- Keeps a chain's rollers down where a chip conveyor's belt bends from level into a 60° climb. One per side; 600 a year.
- The roller axes follow a radius of 203 mm through 60°, then a tangent 470 mm long. Another hold-down continues flush at each end.
- Measured from the side wall's inner face, the rollers (diameter 19.05) lie 11.4 to 19.0 mm out. Their track allows 0.2 mm below them; total lift is to be 2.0 mm.
- Hardened fins on the chain reach 16 mm above the roller axes, with their faces 21.4 mm from the wall. This part's edge also guides the belt by them, with 1.4 mm of play.
- A folded shoulder lies 25 mm above the roller axes.
- In a jam one chain may carry the whole 6.4 kN pull, which lifts it in the bend.
- Wet with coolant, among steel chips.

The pull presses the chain up against the bar all round the bend: 6,390 / 203 = 31.5 N per mm of arc. So the bar has to be held along its whole edge, and I weld it to the wall.

S235 flat bar, cut and bent, needs no tooling at 600 a year. It is 20 mm wide, which covers the rollers and puts its free edge 1.4 mm from the fins.

The rollers press 15.2 mm out from the wall. At 5 mm thick, with the edge held all along, the bar sees 31.5 × 15.2 / (5² / 6) = 115 N/mm². A 3 mm bar would see 319 and yield.

The running face has a radius of 191.7 mm, 11.3 mm inside the roller axes, which gives the 2.0 mm of lift. Bend and straight are one piece, so no butt lies within the loaded curve. Both ends are cut square, because the next bars carry the rollers on.

The part in build123d (millimetres):

```python
"""Knee guide.

The origin is the centre of the bend, at the middle of the bar's width: the side wall's inner face lies at y = 10 on one side of the
conveyor and at y = -10 on the other. z points up, and the climb rises toward -x.
"""

from math import cos, radians, sin
from build123d import *

TRACK_W, TRACK_T = 20, 5  # flat bar of the tracks
DEPTH = 102
INCLINE = 60
INTAKE_Z, HEAD_FLOOR = 104, 737  # undersides of the two level runs
CURVE_R = 175  # inside radius of the neck (upper curve) and the knee (lower curve)
CARRY_H = 74
ROLLER_D = 19.05
GUIDE_PLAY = 1.8
OUTER_R = CURVE_R + DEPTH
INCLINE_L = (HEAD_FLOOR - INTAKE_Z - (CURVE_R + OUTER_R) * (1 - cos(radians(INCLINE)))) / sin(radians(INCLINE))
HOLLOW_R = OUTER_R - CARRY_H
OVER = ROLLER_D / 2 + GUIDE_PLAY


def toward(point, heading, length):
    return point[0] + length * cos(radians(heading)), point[1] + length * sin(radians(heading))


def follow(point, heading, leg, share=1):
    """The point and heading after that share of a leg."""
    if not isinstance(leg, tuple):
        return toward(point, heading, leg * share), heading
    turn = leg[1] * share
    return toward(point, heading + turn / 2, 2 * leg[0] * sin(radians(abs(turn) / 2))), heading + turn


def strip(plane, point, heading, legs, start, end):
    """The section of a bent sheet or bar that lies from start to end on the left of a course."""
    with BuildSketch(plane) as section:
        with BuildLine():
            Line(*(toward(point, heading + 90, left) for left in (start, end)))
            for leg in legs:
                marks = [follow(point, heading, leg, share) for share in (0, 0.5, 1)]
                for left in (start, end):
                    a, b, c = (toward(p, h + 90, left) for p, h in marks)
                    ThreePointArc(a, b, c) if isinstance(leg, tuple) else Line(a, c)
                point, heading = marks[-1]
            Line(*(toward(point, heading + 90, left) for left in (start, end)))
        make_face()
    return section.sketch


def formed(point, heading, legs, start, end, width):
    """Sheet or flat bar of one width, bent along a course in the side view."""
    with BuildPart() as piece:
        extrude(strip(Plane.XZ, point, heading, legs, start, end), width / 2, both=True)
    return piece.part


SEAM = 90 - INCLINE  # heading from the neck's centre to its seam; the knee's seam lies opposite


def hold_down(point, heading, legs):
    """Flat bar over the rollers: belt pull would lift them out of a hollow bend, and a slack run that is pushed over the neck would buckle."""
    return formed(point, heading, legs, OVER, OVER + TRACK_T, TRACK_W)


def round_knee(radius, lead, *onward):
    return toward(toward((0, 0), SEAM, -radius), -INCLINE, -lead), -INCLINE, [lead, (radius, INCLINE), *onward]


result = hold_down(*round_knee(HOLLOW_R, INCLINE_L))
```
